Outer wrist housing of a 20 kg robot. It carries the tilting hand from one side and holds the gears in oil. Origin: tilt axis at the face toward the hand; X forward, Y away from the hand, Z up. Looking forward, the hand is on the left. 200 a year.

- Motor plate at X −145, behind a 0.5 mm gasket: M6 screws at Y −18 and 22, Z ±79; 4 mm pins at Y 2, Z ±75. Spur gears need 27 mm of depth in front of it.
- Two pinion cartridges along X, 40 mm in diameter and 53 mm deep in their bores: Y 38, Z −34 and Y 40, Z 14. Each flange has two M5 screws.
- Tilt bearing: 120 mm outside, Y 9 to 24, eight M5 screws on a 105 circle. Seal: 90 × 7, at Y 0.
- Gear wheel: 116 mm, beyond the bearing.
- Cover at Y 65.5, on a 0.5 mm gasket.
- The hand passes 1 mm from the Y 0 face.
- Load: 40 N m, 100 at peak.
- Boring head stops at 100 mm; no furnace in house.

Bearing, both pinions and the motor plate must keep their places to hundredths for the gears to run, so they share one casting. A356 keeps the end of the arm light. It is sand cast with machining stock and sent out for T6 before any cut.

The bearing seat and the 122 mm gear room open toward the cover side, so bearing and wheel go in from there. A floor 9 mm thick remains toward the hand; it takes the M5 threads and the seal. The nose is rounded at 74 mm about the tilt axis, which leaves a 13 mm wall round the gear room for the cover's M4 threads.

From the rear, a 27 mm pocket takes the spur gears, and two 40 mm bores start from its floor. Ears at top and bottom carry the M6 screws outside that pocket.

The 120 mm seat exceeds the boring head and is jig ground. The face toward the hand is milled, because a cast skin would not hold a 1 mm gap.

CAD program (CadQuery, mm):

```python
"""Wrist case. Here the tilt axis stands at X 835, Z 0, and the face toward the hand at Y -68; Y runs toward the hand, against the brief's."""

import math
import cadquery as cq

FOREARM_LONG = 835
LEAD_IN = 0.5
MARK_D, MARK_DEEP = 4, 7  # zero marks: at 0 degrees a hole in each link lines up across the joint, and takes the mastering gauge
PITCH = {4: 0.7, 5: 0.8}
CLEAR = {6: 6.6}
GASKET = 0.5
SHIM = 0.5
HOLDER_D = 40
HOLDER_LONG = 58
HOLDER_FLANGE = 5
HOLDER_EAR = 26
HOLDER_TURN = 120
SPUR_ROOM = 27
MOTOR_PLATE = 10
J5_HEAD, J5_ADDENDUM = 13, 1.5  # head: the pinion's pitch diameter
J6_HEAD, J6_ADDENDUM = 10, 1
FORE_INNER = -36
FORE_OUTER = -133
FORE_HALF = 70
FORE_END = 680
WRIST_FROM, WRIST_INNER, NOSE, WRIST_AT = FORE_END + MOTOR_PLATE + GASKET, -68, 74, (FOREARM_LONG, 0)
J5_BEARING_Y, J5_PITCH_Y, J5_OFFSET, J6_OFFSET, NECK_GAP = -77, -99.5, -34, 14, 1
J5_PINION = (J5_PITCH_Y - J5_HEAD / 2, J5_OFFSET)
J6_HYPOID_PINION = (J5_PITCH_Y - J5_ADDENDUM - NECK_GAP - J6_ADDENDUM - J6_HEAD / 2, J6_OFFSET)  # its teeth and neck pass over the tips of J5's wheel
RU85_MIDDLE, RU85_D, RU85_WIDE, RU85_OUTER_PCD, RU85_COUNT = 85, 120, 15, 105, 8
SEALS = {"J5": (75, 90, 7)}  # shaft, seat, width


def across(axis, w):
    """The workplane at w across an axis; its points are (y, z) across X, (x, z) across Y and (x, y) across Z."""
    if axis == "X":
        return cq.Workplane("YZ", origin=(w, 0, 0))
    if axis == "Y":
        return cq.Workplane("XZ", origin=(0, w, 0))
    return cq.Workplane("XY", origin=(0, 0, w))


def polar(r, angle, at=(0, 0)):
    return at[0] + r * math.cos(math.radians(angle)), at[1] + r * math.sin(math.radians(angle))


def ring(pcd, count, start=0, at=(0, 0)):
    return [polar(pcd / 2, start + 360 * k / count, at) for k in range(count)]


def oblong(u0, u1, v0, v1, r=0):
    return [(u0, v0, r), (u1, v0, r), (u1, v1, r), (u0, v1, r)]


def outline(plane, corners):
    """A closed wire from corners (u, v) or (u, v, radius)."""
    points = [cq.Vector(c[0], c[1]) for c in corners]
    wire = plane
    for k, (p, c) in enumerate(zip(points, corners)):
        r = c[2] if len(c) > 2 else 0
        a = (points[k - 1] - p).normalized()
        b = (points[(k + 1) % len(points)] - p).normalized()
        half = a.getAngle(b) / 2
        start = p + a * (r / math.tan(half)) if r else p
        wire = wire.lineTo(start.x, start.y) if k else wire.moveTo(start.x, start.y)
        if r:
            middle = p + (a + b).normalized() * (r / math.sin(half) - r)
            wire = wire.threePointArc(middle, p + b * (r / math.tan(half)))
    return wire.close()


def blend(axis, rows):
    """A ruled loft through rows (w, corners)."""
    wires = [outline(across(axis, w), corners).val() for w, corners in rows]
    return cq.Workplane(obj=cq.Solid.makeLoft(wires, True))


# Depths of holes run along the workplane's normal, and are negative against it


def bored(plane, points, d, depth):
    """Flat-ended or through holes."""
    return plane.pushPoints(points).circle(d / 2).extrude(depth, combine=False)


def turned(plane, points, profile):
    tool = cq.Workplane("XZ").polyline(profile).close().revolve(360, (0, 0), (0, 1)).val()
    return plane.pushPoints(points).eachpoint(lambda loc: tool.moved(loc), True)


def seated(plane, points, d, depth):
    """An H7 seat with a lead-in."""
    r = d / 2
    return turned(plane, points, [(0, 0), (r + LEAD_IN, 0), (r, math.copysign(LEAD_IN, depth)), (r, depth), (0, depth)])


def blind(plane, points, d, depth, pilot_d, beyond):
    """A blind hole, with the hole that is drilled first going on beyond it."""
    way = math.copysign(1, depth)
    r, deep = pilot_d / 2, depth + way * beyond
    tip = deep + way * r * math.tan(math.radians(20))
    return turned(plane, points, [(0, 0), (d / 2, 0), (d / 2, depth), (r, depth), (r, deep), (0, tip)])


def reamed(plane, points, d, depth):
    return blind(plane, points, d, depth, d - 0.2, 0.5)


def tapped(plane, points, d, depth):
    return blind(plane, points, d, depth, d - PITCH[d], 2 * PITCH[d])


HOLDER_OUT = HOLDER_FLANGE + SHIM


def cut_holder_seat(body, floor, at, through):
    """The bore for a pinion's holder in the floor of its spur room, the threads for its flange, and the way on to the wheel."""
    deep = HOLDER_LONG - HOLDER_OUT + 0.5
    return (
        body.cut(seated(across("X", floor), [at], HOLDER_D, deep))
        .cut(bored(across("X", floor + deep), [at], 22, through))
        .cut(tapped(across("X", floor), ring(2 * HOLDER_EAR, 2, HOLDER_TURN, at), 5, 13))
    )


EAR_FROM, EAR_TO, EAR_HALF = -100, FORE_INNER - 4, 87
WRIST_BOLTS = [(y, s * (EAR_HALF - 8)) for y in (EAR_FROM + 10, EAR_TO - 10) for s in (-1, 1)]
WRIST_DOWELS = [((EAR_FROM + EAR_TO) / 2, s * (EAR_HALF - 12)) for s in (-1, 1)]


def fore_section(outer, half):
    r = min(22, (FORE_INNER - outer) * 0.6)
    return [(outer, -half, r), (FORE_INNER, -half, 4), (FORE_INNER, half, 4), (outer, half, r)]


WRIST_SPUR_ROOM = [(FORE_OUTER + 4.4, -63, 18), (-82, -63, 12), (-58, -42, 12), (-58, -20, 12), (-71, 48, 15), (FORE_OUTER + 4.4, 48, 9)]
WRIST_COVER_SCREWS = [polar(NOSE - 6.5, a, WRIST_AT) for a in range(-120, 121, 40)] + [(FOREARM_LONG - back, z) for back, z in ((84, -54), (111, -6), (99, 42), (84, 54))]
SPUR_FLOOR = WRIST_FROM + SPUR_ROOM
WRIST_OIL_PLUG = (FOREARM_LONG - 5, -106)
RU85_OUTER = ring(RU85_OUTER_PCD, RU85_COUNT, 22.5, WRIST_AT)
J5_WHEEL_Y = J5_BEARING_Y - RU85_WIDE


def wrist_case_casting():
    tip = FOREARM_LONG + NOSE
    body = blend("X", [(WRIST_FROM, fore_section(FORE_OUTER, FORE_HALF)), *((x, oblong(FORE_OUTER, FORE_INNER, -NOSE - 1, NOSE + 1, 3)) for x in (FOREARM_LONG - 50, tip))])
    nose = (
        across("Y", FORE_INNER)
        .moveTo(WRIST_FROM, -NOSE)
        .lineTo(FOREARM_LONG, -NOSE)
        .threePointArc((tip, 0), (FOREARM_LONG, NOSE))
        .lineTo(WRIST_FROM, NOSE)
        .close()
        .extrude(FORE_INNER - FORE_OUTER)
    )
    ears = outline(across("X", WRIST_FROM), oblong(EAR_FROM, EAR_TO, -EAR_HALF, EAR_HALF, 8)).extrude(13)
    step = outline(
        across("Z", -100),
        [(SPUR_FLOOR - 3, 0), (SPUR_FLOOR - 3, FORE_INNER - 6), (SPUR_FLOOR + 15, WRIST_INNER, 12), (tip + 5, WRIST_INNER), (tip + 5, 0)],
    ).extrude(200)
    floor = WRIST_INNER - 11
    hollow = blend("Y", [(WRIST_INNER, oblong(741, 767, -58, 58, 10)), (floor, oblong(743, 765, -56, 56, 9))])
    return (
        body.intersect(nose)
        .union(ears)
        .cut(step)
        .cut(hollow)
        .edges(cq.selectors.BoxSelector((741, floor - 0.1, -58), (767, floor + 0.1, 58)))
        .fillet(5)
    )


# Edges where a cut runs out into the cast skin are tumbled, or on the large castings broken by hand, before paint; drawn sharp
case = wrist_case_casting()

# J5's wheel and bearing, and the cover
case = (
    case.cut(bored(across("Y", FORE_OUTER), [WRIST_AT], RU85_D + 2, FORE_OUTER - J5_WHEEL_Y))
    .cut(seated(across("Y", J5_WHEEL_Y), [WRIST_AT], RU85_D, -RU85_WIDE))
    .cut(bored(across("Y", J5_BEARING_Y), [WRIST_AT], RU85_MIDDLE + 2, J5_BEARING_Y - WRIST_INNER))
    .cut(bored(across("Y", J5_BEARING_Y), RU85_OUTER, 5, J5_BEARING_Y - WRIST_INNER))
    .cut(tapped(across("Y", FORE_OUTER), WRIST_COVER_SCREWS, 4, -10))
)

# The seal's seat
seal_d, seal_wide = SEALS["J5"][1:]
case = case.cut(seated(across("Y", WRIST_INNER), [WRIST_AT], seal_d, seal_wide))

# The spur room and the pinions' holders
case = case.cut(outline(across("X", WRIST_FROM), WRIST_SPUR_ROOM).extrude(SPUR_ROOM))
case = cut_holder_seat(case, SPUR_FLOOR, J5_PINION, 25)
case = cut_holder_seat(case, SPUR_FLOOR, J6_HYPOID_PINION, 11)

# Bolts, dowels, oil plugs and the zero mark
case = (
    case.cut(bored(across("X", WRIST_FROM), WRIST_BOLTS, CLEAR[6], 13))
    .cut(reamed(across("X", WRIST_FROM), WRIST_DOWELS, 4, 7))
    .cut(bored(across("Z", NOSE), [WRIST_OIL_PLUG], 10, -14))
    .cut(bored(across("Z", -NOSE), [WRIST_OIL_PLUG], 10, 14))
    .cut(reamed(across("Z", NOSE + 1), [(FOREARM_LONG, WRIST_INNER - 8)], MARK_D, -MARK_DEEP))
)

result = case
```
